- Needed: 18 a year, to hold a mated power connector still inside the body of a climbing robot.
- It goes on an actuator's flat side. Datum: midway between two M2.5 threads, 4 mm deep, at y = ±11; x aft, z outward from the face.
- The connector is 10.2 mm wide, 5.2 mm high, and lies along x from −6.8 to 12.8. From x = −6.8 to −3.6 its boot hangs 1.75 mm lower than the rest.
- Two 2.4 mm wires leave it aft, side by side about y = 0, and flex further along. Two more leave the boot sideways, toward +y, at x = −5.2.
- A removable skin closes over it, inside radius 26 mm about a line 17 mm below the face, with end walls at x = −7.4 and 15.5 and, aft of x = −3.45, side walls at y = ±14.45.
- The technician must lift the connector out by hand once the skin is off.
- Dry, up to 60 °C.

The connector has to lift out freely, so nothing clips over it: the cradle stops it sideways and aft, and the closed skin, about 1 mm above and 0.6 mm ahead, keeps it from climbing out or creeping forward.

It lies in a channel 10.6 mm wide with its floor at z = 2.25. Walls 1.6 mm thick stand beside its rear half, bevelled at the top to guide it in. The drop of the boot catches the plate's front edge at x = −3.4, which stops it moving aft. Behind, the channel ends in a small step and two posts, which stop the connector when its wires pull. The 5.2 mm between the posts also guides the wires.

Two countersunk M2.5 screws lie flush in the plate, beside the channel.

For 18 a year I print it in ABS, flat on its base with the walls up, and no supports are needed.

The model, in OpenSCAD:

```openscad
// Plug cradle. Holds a trunk connector between two walls, its front edge and its posts; the closed skin keeps it down.

$fn = 96;

WALL = 2;
RIB = 1.6;
GAP = 0.5;  // bevel at the top of the walls
FIT = 0.2;  // between the connector and the channel's sides and end
CLEAR = 2.9;  // M2.5
FLAT_HEAD = 5.6;  // M2.5, ISO 10642: diameter
FACE_HOLES = 22;
BOARD_W = 28.5;
BOARD_CORNER = 1.5;
BOARD_EDGE = 3.4;  // from the mounting hole to the near edge
TRAY_L = 18.4;
TRAY_H = 2.5;
// two posts, which keep the flexing away from the solder
GUIDE_L = 1.8;
GUIDE_GAP = 5.2;
GUIDE_TOP = 6.25;
XT_W = 10.2;
// with their sleeved solder cups
XT_PLUG = [-6.8, 5];
XT_SOCKET_END = 12.8;
CRADLE_FLOOR = 2.25;
SIDES = [1, -1];
eps = 0.01;

// A box between two values of each coordinate.
module block(x, y, z) {
    translate([x[0], y[0], z[0]])
        cube([x[1] - x[0], y[1] - y[0], z[1] - z[0]]);
}

function about(half) = [-half, half];

module countersink(clear_d, head_d, depth) {
    sink = (head_d - clear_d) / 2;
    translate([0, 0, -depth - eps])
        cylinder(d = clear_d, h = depth + eps);
    translate([0, 0, -sink])
        cylinder(r1 = clear_d / 2, r2 = head_d / 2 + eps, h = sink + eps);
}

// A plate on the servo's face, with two posts at its aft end that guide the trunk.
module tray_blank() {
    end = TRAY_L - BOARD_EDGE;
    linear_extrude(TRAY_H)
        hull() {
            translate([-BOARD_EDGE, -BOARD_W / 2])
                square([TRAY_L - BOARD_CORNER, BOARD_W]);
            for (side = SIDES)
                translate([end - BOARD_CORNER, side * (BOARD_W / 2 - BOARD_CORNER)])
                    circle(BOARD_CORNER);
        }
    linear_extrude(GUIDE_TOP)
        for (side = SIDES)
            translate([end - GUIDE_L / 2, side * (GUIDE_GAP / 2 + WALL)])
                hull()
                    for (y = about(WALL - GUIDE_L / 2))
                        translate([0, y])
                            circle(d = GUIDE_L);
}

module channel() {
    half = XT_W / 2 + FIT;
    top = GUIDE_TOP + eps;
    translate([-BOARD_EDGE - eps, 0, 0])
        rotate([90, 0, 90])
            linear_extrude(BOARD_EDGE + XT_SOCKET_END + FIT + eps)
                polygon([
                    [half, CRADLE_FLOOR],
                    [half, GUIDE_TOP - GAP],
                    [half + GAP + eps, top],
                    [-half - GAP - eps, top],
                    [-half, GUIDE_TOP - GAP],
                    [-half, CRADLE_FLOOR]
                ]);
}

difference() {
    union() {
        tray_blank();
        block([XT_PLUG[1], XT_SOCKET_END], about(XT_W / 2 + FIT + RIB), [0, GUIDE_TOP]);
    }
    channel();
    for (side = SIDES)
        translate([0, side * FACE_HOLES / 2, TRAY_H])
            countersink(CLEAR, FLAT_HEAD, TRAY_H);
}
```
